Back half of a handheld pH meter's case. Datum: x from centre, y back from the front face, z up from the foot; mm.
- Meets front half at y 8.5: 77 wide at head, 62 at grip, top z 201.3. Back y 35.
- Its gasket, 2.5 high, sits 0.6 deep, inset 1.6 to 2.6; its tongue, inset 2.6 to 3.6, reaches y 11.
- Six 2.6 × 10 screws (x, z): ±30.7, 185; ±28, 105; ±18, 13.5. Bosses meet at y 11.5.
- Three flatted 3/8-32 sockets through the top: x 0, ±22; y 20.6. Each cover's 3.2 stud plugs the back at z 194.3.
- Stand 46 × 64 × 4.4 on 4 mm pins at y 31.9, z 172; tails 10 long, beaded 7.8 from the pins, stop it 93° open; 15 N at its end.
- Electrode carrier, from above on either side: T-rail 7.8 wide, neck 3.2, at y 17.5; click bead at z 160; 15 N down.
- Cell 34 wide at x −6.5, z 141.
- Main board's back at y 11.1. It needs backing against the keymats' sealing lips (z 58.5 to 93.1, and 44.7 at the power key) and the display's upper contact strip (z 192.7).
- IP65; 20,000 yearly.

The stand and the electrode carrier both hang on this shell, so I keep their holes and slots outside the sealed room. It is injection moulded in ABS with walls of about 2.5 mm. One slide from the top forms the socket holes and T-slots; one from each side forms a pivot hole and a dimple.

The rebate is 1.2 mm deep. With the 0.6 mm groove opposite, it squeezes the 2.5 mm gasket by 28%. The stand folds into a bay 5.4 mm deep with a closed floor. Two pockets take its tails and stop it when open, and grooves in them give a click at each end.

The T-slots are closed at z 176, so the carrier's 15 N rests on a closed end. Their 0.6° flare lets the slide withdraw. Screw heads bear at y 14.5, deep in wells, so a 10 mm screw is long enough. A 0.62 mm seat in each pillar's end takes an O-ring. Ribs locate the cell.

The model, in CadQuery:

```python
"""Rear shell."""

import math
import cadquery as cq

HEAD, GRIP = 38.5, 31  # half widths
FOOT, TOP = 1, 201.3
NECK_LOW = 88.5
NECK_HIGH = 104.5
SPLIT, DEPTH = 8.5, 35
WALL, DRAFT = 2.5, 1
REAR_ROWS = [(SPLIT, 0, 0, 0, 0), (16, 0.25, 0.9, 0, 0.9), (22, 0.6, 2.3, 0, 2.2), (27, 1.7, 4.6, 0, 4.4),
             (31, 4, 8, 0, 7.5), (33.5, 6.8, 11.4, 0, 10.5), (DEPTH, 10, 15, 0, 13.5)]
LIP_OUT, LIP_IN, LIP_END = 2.6, 3.6, 11  # the front shell's tongue
REBATE = 1
REBATE_DEEP = 1.2
CASE_SCREWS = [(s * x, z) for x, z in ((30.7, 185), (28, 105), (18, 13.5)) for s in (1, -1)]
BOSS_END = 11.5
CASE_SEAT = 14.5
RING_SEAT = 0.62  # an O-ring seals where each pair of bosses meets, squeezed 22%
FLANK = 40  # the slope of every detent bead
VIEW_Z = 152.75
GLASS_H = 82.5
LEDGE = 3.2
STRIP_W = 2
STRIP_Z = (GLASS_H - LEDGE) / 2 + 0.3
KEY_Z = 75.8
POWER_Z = 35.2
MAT_SIZE = (47, 37.6)
MAT_LIP_IN = 1.5
BOARD_Y, BOARD_T = 9.5, 1.6
BOARD_RIBS, BOARD_RIB_X, BOARD_RIB_T = [KEY_Z + k * (MAT_SIZE[1] / 2 - MAT_LIP_IN) for k in (-1, 0, 1)], 14, 1.3
CELL_W = 34
CELL_X = -6.5
CELL_Z = 141
SOCKET_Y, SOCKET_PITCH = 20.6, 22
SOCKET_X = (SOCKET_PITCH, 0, -SOCKET_PITCH)  # pH, temperature, charging
SOCKETS = [(x, SOCKET_Y) for x in SOCKET_X]
NECK_D = 9.5
NECK_FLAT = 4
ANCHOR_D, ANCHOR_LOW = 2.6, 7  # the hole that the strap's barbed stud is pulled through and plugs, squeezed 19%
PIVOT_Y = 31.9
PIVOT_Z = 172
PIVOT_D = 4.2
STAND_OPEN = 93
STAND_W = 46
STAND_T = 4.4
STAND_BAR = 10
TAIL = 7.8
TAIL_BEAD = 0.95
BAY_Y, BAY_LOW, BAY_HIGH, BAY_W = 29.6, 100, PIVOT_Z, STAND_W + 0.5
TAIL_OPEN = PIVOT_Z + TAIL * math.cos(math.radians(STAND_OPEN))
POCKET_W, POCKET_LOW, POCKET_R = STAND_BAR + 4, TAIL_OPEN - STAND_T / 2, TAIL + STAND_T / 2 + 0.3
CELL_FLOOR = BAY_Y - WALL
SLOT_LOW, SLOT_MOUTH, SLOT_Y, SLOT_BACK, SLOT_LIP, SLOT_W, SLOT_NECK = 176, 196, 17.5, 35, 36.6, 8, 3.4  # T-slot
CLICKS = [cq.Location((s * 38.2, SLOT_Y, 160), (0, 90 * s, 0)) for s in (1, -1)]  # where the holder's spring tongue clicks into the case
CLICK_DEEP = 0.8


def facing(y):
    """A workplane at depth y that looks to the front."""
    return cq.Workplane("XZ", origin=(0, y, 0))


def backing(y):
    """A workplane at depth y that looks to the back; its x runs to -x."""
    return cq.Workplane(cq.Plane((0, y, 0), (-1, 0, 0), (0, 1, 0)))


def put(part, plane, points):
    """Copies of a part at points of a workplane."""
    return plane.pushPoints(points).eachpoint(lambda loc: part.val().moved(loc), True)


def block(width, height, length, taper, r=0):
    """A rectangle, with its corners rounded by r, that rises along z with a taper."""
    grow = -length * math.tan(math.radians(taper))
    low = cq.Sketch().rect(width, height)
    high = cq.Sketch().rect(width + 2 * grow, height + 2 * grow)
    if r:
        low = low.vertices().fillet(r)
        high = high.vertices().fillet(r + grow)
    return cq.Workplane().placeSketch(low, high.moved(cq.Location((0, 0, length)))).loft(ruled=True)


def turned(profile):
    """A half section (r, z) turned about z."""
    return cq.Workplane("XZ").polyline(profile).close().revolve(360, (0, 0, 0), (0, 1, 0))


def bead(height):
    """A detent bead on a short root, with its tip at the origin, pointing to +z."""
    r = 0.5 + height / math.tan(math.radians(FLANK))
    return turned([(0, 0), (0.5, 0), (r, -height), (r, -height - 1), (0, -height - 1)])


def outline(y, head, grip=None, top=None, foot=None):
    """The case's outline at depth y, drawn in by so much."""
    grip, top, foot = (head if v is None else v for v in (grip, top, foot))
    a, b, low = HEAD - head, GRIP - grip, FOOT - 0.7 + foot
    right = [(b, low + b / 10), (b, NECK_LOW + 0.22 * grip), (a, NECK_HIGH + 0.22 * head), (a, TOP - top)]
    radii = [11 - 0.45 * grip, 14, 16, 7 - 0.45 * top]
    corners = [cq.Vector(x, z) for x, z in [(0, low), *right, *((-x, z) for x, z in right[::-1])]]
    wire = facing(y)
    for i, (corner, r) in enumerate(zip(corners, [5 * b, *radii, *radii[::-1]])):
        before = (corners[i - 1] - corner).normalized()
        after = (corners[(i + 1) % len(corners)] - corner).normalized()
        half = before.getAngle(after) / 2
        start = corner + before * (r / math.tan(half))
        middle = corner + (before + after).normalized() * (r / math.sin(half) - r)
        end = corner + after * (r / math.tan(half))
        wire = wire.lineTo(start.x, start.y) if i else wire.moveTo(start.x, start.y)
        wire = wire.threePointArc(middle, end)
    return wire.close().val()


def band(y, outer, inner, height):
    """A ring that follows the outline, from depth y backward."""
    return cq.Solid.extrudeLinear(outline(y, outer), [outline(y, inner)], cq.Vector(0, height, 0))


def rear_body(wall=0):
    """The rear shell's outside, or its room behind a wall."""
    shrink, keep = (DEPTH - SPLIT - wall) / (DEPTH - SPLIT), 1 - 0.06 * wall
    rows = [(SPLIT + (y - SPLIT) * shrink, wall + keep * head, wall + keep * grip, wall + (y - SPLIT) * wall / 250, wall + keep * foot)
            for y, head, grip, _, foot in REAR_ROWS]
    return cq.Workplane(obj=cq.Solid.makeLoft([outline(*row) for row in rows]))


def tee(z):
    """The T-slot's section at height z; it widens upward, for the mould."""
    grow = (z - SLOT_LOW) * math.tan(math.radians(0.6))
    neck, wide = SLOT_NECK / 2 + grow, SLOT_W / 2 + grow
    half = [(HEAD + 1, neck), (SLOT_LIP + grow, neck), (SLOT_LIP + grow, wide), (SLOT_BACK - grow, wide)]
    points = [(x, SLOT_Y + y, z) for x, y in half] + [(x, SLOT_Y - y, z) for x, y in half[::-1]]
    return cq.Wire.makePolygon([cq.Vector(*p) for p in points], close=True)


def t_slots():
    slot = cq.Workplane(obj=cq.Solid.makeLoft([tee(z) for z in (SLOT_LOW, TOP + 1)], True))
    mouth = cq.Workplane().box(4, SLOT_W + 0.7, TOP - SLOT_MOUTH + 1, centered=False)
    slot = slot.union(mouth.translate((SLOT_LIP - 1, SLOT_Y - SLOT_W / 2 - 0.35, SLOT_MOUTH)))  # the lips end below the round corner
    return [slot, slot.mirror("YZ")]


def d_hole(play=0.1):
    """The panel hole of a 3/8-32 socket, with the flat that keeps it from turning."""
    return cq.Sketch().circle(NECK_D / 2 + play).push([(0, NECK_FLAT + play + 1)]).rect(NECK_D, 2, mode="s").reset()


def top_holes():
    """Through the rear shell's top, for the sockets."""
    hole = cq.Workplane().placeSketch(d_hole()).extrude(WALL + 0.5, both=True)
    return put(hole, cq.Workplane("XY", origin=(0, 0, TOP)), SOCKETS)


def anchor_holes():
    """Through the rear shell's back, for the covers' straps."""
    return backing(DEPTH - WALL).pushPoints([(x, TOP - ANCHOR_LOW) for x in SOCKET_X]).circle(ANCHOR_D / 2).extrude(WALL)


def pivot_holes():
    """From the stand's bay out through the back's flanks, in solid wall."""
    return [cq.Solid.makeCone(PIVOT_D / 2, PIVOT_D / 2 + 0.35, HEAD, cq.Vector(s * BAY_W / 2, PIVOT_Y, PIVOT_Z), cq.Vector(s, 0, 0))
            for s in (1, -1)]


def tail_pockets(wall=0):
    """The two pockets for the stand's tails, or their outsides."""
    pocket = block(POCKET_W + 2 * wall, PIVOT_Z + POCKET_R - POCKET_LOW + 2 * wall,
                   DEPTH + 1 - PIVOT_Y + POCKET_R + wall, -0.6, 1.3 + wall)
    pocket = pocket.faces("<Z").edges().fillet(WALL / 2 + wall)
    return put(pocket, backing(PIVOT_Y - POCKET_R - wall),
               [(s * (BAY_W - POCKET_W) / 2, (POCKET_LOW + PIVOT_Z + POCKET_R) / 2) for s in (1, -1)])


def tail_grooves():
    """In each pocket's outer wall, a groove for the bead of the folded stand and one for that of the open stand."""
    grow = 2 * TAIL_BEAD / math.tan(math.radians(FLANK))
    grooves = []
    for y, z in ((PIVOT_Y, PIVOT_Z + TAIL), (PIVOT_Y - TAIL - 0.5, TAIL_OPEN)):
        length = 2 * (DEPTH - y) + 1
        for s in (1, -1):
            grooves.append(
                cq.Workplane("YZ", origin=(s * (STAND_W / 2 + TAIL_BEAD), DEPTH, z))
                .slot2D(length, 1)
                .workplane(offset=-s * TAIL_BEAD)
                .slot2D(length + grow, 1 + grow)
                .loft(ruled=True)
            )
    return grooves


shell = rear_body()

# round the top edge
corner = (
    cq.Sketch()
    .push([(DEPTH - 1, TOP - 1)]).rect(4, 4).reset()
    .push([(DEPTH - 3.1, TOP - 3.1)]).circle(3.2, mode="s").reset()
)
shell = shell.cut(cq.Workplane("YZ").placeSketch(corner).extrude(HEAD, both=True))

# rest under the foot
shell = shell.union(put(block(12, 3, 13, 3, 1), backing(SPLIT), [(0, 1.5)]))

# the room inside
room = rear_body(WALL)
# behind the stand's bay and its pivots
room = room.cut(put(block(BAY_W + 2 * WALL, PIVOT_Z - BAY_LOW + 6.4, DEPTH - CELL_FLOOR, -DRAFT, 3),
                    backing(CELL_FLOOR), [(0, (BAY_LOW + PIVOT_Z + 2) / 2)]))
room = room.cut(put(block(2 * HEAD, PIVOT_D + 4, DEPTH - CELL_FLOOR, -DRAFT), backing(CELL_FLOOR), [(0, PIVOT_Z)]))
room = room.cut(tail_pockets(2))
# ribs that back the board against the keymat's lip
room = room.cut(put(block(HEAD - BOARD_RIB_X, BOARD_RIB_T, DEPTH - BOARD_Y, -0.55), backing(BOARD_Y + BOARD_T),
                    [(s * (BOARD_RIB_X + HEAD) / 2, z) for z in BOARD_RIBS for s in (1, -1)]))
room = room.cut(put(block(BOARD_RIB_T, 12, DEPTH - BOARD_Y, -0.55), backing(BOARD_Y + BOARD_T), [(0, POWER_Z + 4)]))
# behind the T-slots
room = room.cut(put(block(6, TOP - SLOT_LOW + 2, DEPTH - BOSS_END, -0.6, 1), backing(BOSS_END),
                    [(s * (SLOT_BACK + 1.2), (SLOT_LOW + TOP) / 2 - 1) for s in (1, -1)]))
# screw pillars
pillar = cq.Workplane(obj=cq.Solid.makeCone(4, 4.3, DEPTH - BOSS_END))
room = room.cut(put(pillar, backing(BOSS_END), CASE_SCREWS))
shell = shell.cut(room)

# room for the gasket and the tongue
for inset, deep in ((REBATE, REBATE_DEEP), (LIP_OUT - 0.2, LIP_END - SPLIT + 0.3)):
    shell = shell.cut(band(SPLIT, inset, LIP_IN + 0.5, deep))

# ribs beside the cell
shell = shell.union(put(block(1.4, 36, 4, DRAFT), facing(CELL_FLOOR),
                        [(CELL_X + s * (CELL_W + 2.6) / 2, CELL_Z) for s in (1, -1)]))

# ribs that back the board against the upper contact strip
strip_low, strip_high = VIEW_Z + STRIP_Z - STRIP_W, TOP - WALL / 2
shell = shell.union(put(block(BOARD_RIB_T, strip_high - strip_low, DEPTH - WALL / 1.2 - BOARD_Y - BOARD_T, -0.55),
                        backing(BOARD_Y + BOARD_T),
                        [(s * SOCKET_PITCH / 2, (strip_low + strip_high) / 2) for s in (1, -1)]))

# screw wells, and an O-ring's seat in the end of each pillar
well = turned([(0, BOSS_END), (2.4, BOSS_END), (2.4, BOSS_END + RING_SEAT), (1.4, BOSS_END + RING_SEAT), (1.4, CASE_SEAT),
               (2.6, CASE_SEAT), (2.85, DEPTH + 1), (0, DEPTH + 1)])
shell = shell.cut(put(well, backing(0), CASE_SCREWS))

# the stand's bay, pockets, grooves and pivot holes
shell = shell.cut(put(block(BAY_W, BAY_HIGH - BAY_LOW, DEPTH - BAY_Y + 1, -0.6), backing(BAY_Y), [(0, (BAY_LOW + BAY_HIGH) / 2)]))
for space in (tail_pockets(), *tail_grooves(), *pivot_holes()):
    shell = shell.cut(space)

# a T-slot and a dimple at each side
for click in CLICKS:
    inward = click * cq.Location((0, 0, 0), (180, 0, 0)) * cq.Location((0, 0, CLICK_DEEP + 0.05))
    shell = shell.cut(cq.Workplane(obj=bead(CLICK_DEEP + 0.3).val().moved(inward)))
for slot in t_slots():
    shell = shell.cut(slot)

shell = shell.cut(top_holes()).cut(anchor_holes())

result = shell
```
